Two spindle bearings in a light moving platform must be held down in their 47 mm bore. Heights are from the middle of the pair: the outer rings end at 14 mm, a 0.3 mm shim lies on them, and the platform's top face is at 16 mm, with four M4 threads evenly spaced on a 62 mm circle and a flat face out to 41 mm from the axis. A locknut of 32 mm diameter turns with the spindle from 14 to 23 mm, and a 44 mm hub turns above 24 mm. The tool can push the spindle up with about 300 N. It works in dry air; 60 are needed a year.

The cap has to press on the outer rings and touch nothing that turns. The load is small: 300 N over four M4 screws is 75 N each. So the part is made light, turned from 6061 bar.

A spigot of 46.9 mm enters the bearing bore and ends at 14.3 mm, on the shim. The shim is chosen at assembly so that the cap nips the rings, which spares a tight tolerance on the bore's depth. The 41 mm bore rests on the outer ring only and clears the locknut by 4.5 mm all round.

The flange is 76 mm across and 5 mm thick. Its top is at 21 mm, 3 mm below the turning hub. The screws are countersunk to 9 mm, so the top is flush, and 2.7 mm of metal remains under each cone. The hub doesn't call for this: it ends 22 mm from the axis, and a raised M4 head, 7 mm across, would begin at 27.5 mm. Holes and countersinks are made in a jig. The countersinks should go: plain 4.5 mm holes and M4 cap screws of the same length hold the cap as well, 5.5 mm clear of the hub, and save a cut at each hole.

The part in build123d (millimetres):

```python
"""Bearing cap."""

import math
from build123d import *

def sin(a): return math.sin(math.radians(a))


def cos(a): return math.cos(math.radians(a))


def polar(r, a): return r * cos(a), r * sin(a)


def circle_of(d, count, first=0): return [polar(d / 2, first + 360 * k / count) for k in range(count)]


LEAD = 0.5  # lead-in of bores and spigots
PLATFORM_T = 32
BEARING = (20, 47, 14)
BEARING_LIP = 41
BEARING_TOP = BEARING[2]
RING_D, RING_T, RING_SCREWS, RING_SINK = 76, 5, circle_of(62, 4, 15), 9  # four countersunk M4
SHIM = (37, 46.8, 0.3)  # DIN 988, chosen so that the cap nips the outer rings
CLEAR = {3: 3.4, 4: 4.5, 5: 5.5, 6: 6.6, 8: 9, 12: 13.5}


def half_section(*points):
    """Radii and heights of a turned shape."""
    with BuildSketch(Plane.XZ) as section:
        Polygon(*points, align=None)
    return section.sketch


CAP_NOSE = BEARING_TOP + SHIM[2]

top, face, spigot = PLATFORM_T / 2 + RING_T, PLATFORM_T / 2, (BEARING[1] - 0.1) / 2
with BuildPart() as cap:
    revolve(half_section((BEARING_LIP / 2, CAP_NOSE), (spigot - LEAD, CAP_NOSE), (spigot, CAP_NOSE + LEAD), (spigot, face),
                         (RING_D / 2, face), (RING_D / 2, top - 1), (RING_D / 2 - 1, top), (BEARING_LIP / 2, top)), Axis.Z)
    with Locations(*[(x, y, top) for x, y in RING_SCREWS]):
        CounterSinkHole(CLEAR[4] / 2, RING_SINK / 2, counter_sink_angle=90)

result = cap.part
```
